Under each axle of a small robot, one piece ties the two lower steering pivots to the frame. Quantity is 1000 a year. Heights are from the ground, x from the robot's middle.

The pivots are upright M5 screws at x ±93. A 12 mm bearing flange rests on this piece's top face at z 43, and a lock nut 6.2 mm high goes underneath. The frame is two upright plates with inner faces 30 mm apart, lower edges at z 69 and 4.5 mm holes at x ±20, z 74.7. Once the plates are on, nobody can hold a nut between them.

The motors hang down to z 51 and reach in to x ±55 as they steer. Nothing, nuts and screw ends included, may come lower than 30 mm. The worst load is 170 N along x at one pivot, at z 45, when the robot rocks onto a single wheel of the axle and skids.

The pivots sit low and the frame ends high, so the piece has to be cranked, and the crank is what the load tries to straighten. From the load to the crown's middle is 21.5 mm, so 170 N gives 3.7 N m. On a section 22 mm wide and 2 mm thick that is 250 MPa. S355 carries it; 1 mm sheet would see four times as much.

It is laser-cut and folded. The feet lie at z 41 to 43 out to x ±105, and the rise starts at x ±51, inboard of the motors. The crown's underside is at z 65.5. Two flanges 16 mm high turn up there against the plates' inner faces, with 5.4 mm holes for pressed-in M4 nuts.

The 5.1 mm pivot holes are drilled after folding, so that bending can't shift them. They and the bearing seats stay free of the powder coat. Below the feet the lock nuts end near z 35.

The model, in build123d:

```python
"""Axle strap."""

from build123d import *

SHEET, PLATE, BAR = 1, 2, 3
BEND_R = {SHEET: 1, PLATE: 2, BAR: 2.5}  # inside radius for each thickness
M5_HOLE = 5.1  # close and bare, as each M5 screw is a pivot's pin
M4_CLINCH = 5.4
KINGPIN_X = 93
AXLE_GAP = 30
STRAP_WIDTH, STRAP_FOOT_Z, STRAP_CROWN_Z = 22, 41, 65.5
STRAP_X = (28, 51, 105)  # crown, knee, tip
STRAP_SCREW_X, STRAP_SCREW_Z = 20, 74.7
Y = Vector(0, 1, 0)
Z = Vector(0, 0, 1)
BOTH = (1, -1)


def mirrored(half):
    """The points of one half of an outline, followed by their mirror images."""
    return [*half, *[(-x, y) for x, y in reversed(half)]]


def bent(plane, points, thickness):
    """Section of a sheet that is bent at each inner point. The points lie on one face, the metal to their left."""
    lefts = [Z.cross(Vector(b) - Vector(a)).normalized() for a, b in zip(points, points[1:])]
    middle = [Vector(p) + (a + b) * (thickness / 2 / (1 + a.dot(b))) for p, a, b in zip(points, [lefts[0], *lefts], [*lefts, lefts[-1]])]
    with BuildSketch(plane) as section:
        with BuildLine():
            FilletPolyline(*middle, radius=BEND_R[thickness] + thickness / 2)
        trace(line_width=thickness)
    return section.sketch


def flange(a, b, outward, toward, length, thickness=SHEET):
    """A square flange and its bend. Its outside corner runs from a to b; it leaves the sheet's edge outward, then turns toward."""
    a, b = Vector(a), Vector(b)
    section = bent(Plane(a, outward, outward.cross(toward)), [(-BEND_R[thickness] - thickness - 0.5, 0), (0, 0), (0, length)], thickness)
    with BuildPart() as leg:
        extrude(section, (b - a).length, dir=(b - a).normalized())
    return leg.part


crown, knee, tip = STRAP_X
with BuildPart() as strap:
    section = bent(Plane.XZ, mirrored([(-tip, STRAP_FOOT_Z), (-knee, STRAP_FOOT_Z), (-crown, STRAP_CROWN_Z)]), PLATE)
    extrude(section, STRAP_WIDTH / 2, dir=Y, both=True)
    chamfer(strap.edges().filter_by(Axis.Z).filter_by(lambda e: abs(e.center().X) > tip - 0.01), 3)
    for side in BOTH:
        add(flange((2 - crown, side * AXLE_GAP / 2, STRAP_CROWN_Z), (crown - 2, side * AXLE_GAP / 2, STRAP_CROWN_Z), Y * side, Z, 16, PLATE))
    with Locations(*[(side * KINGPIN_X, 0, STRAP_FOOT_Z + PLATE) for side in BOTH]):
        Hole(M5_HOLE / 2, PLATE)
    with BuildSketch(Plane.XZ):
        with Locations(*mirrored([(STRAP_SCREW_X, STRAP_SCREW_Z)])):
            Circle(M4_CLINCH / 2)
    extrude(amount=AXLE_GAP, both=True, mode=Mode.SUBTRACT)

result = strap.part
```
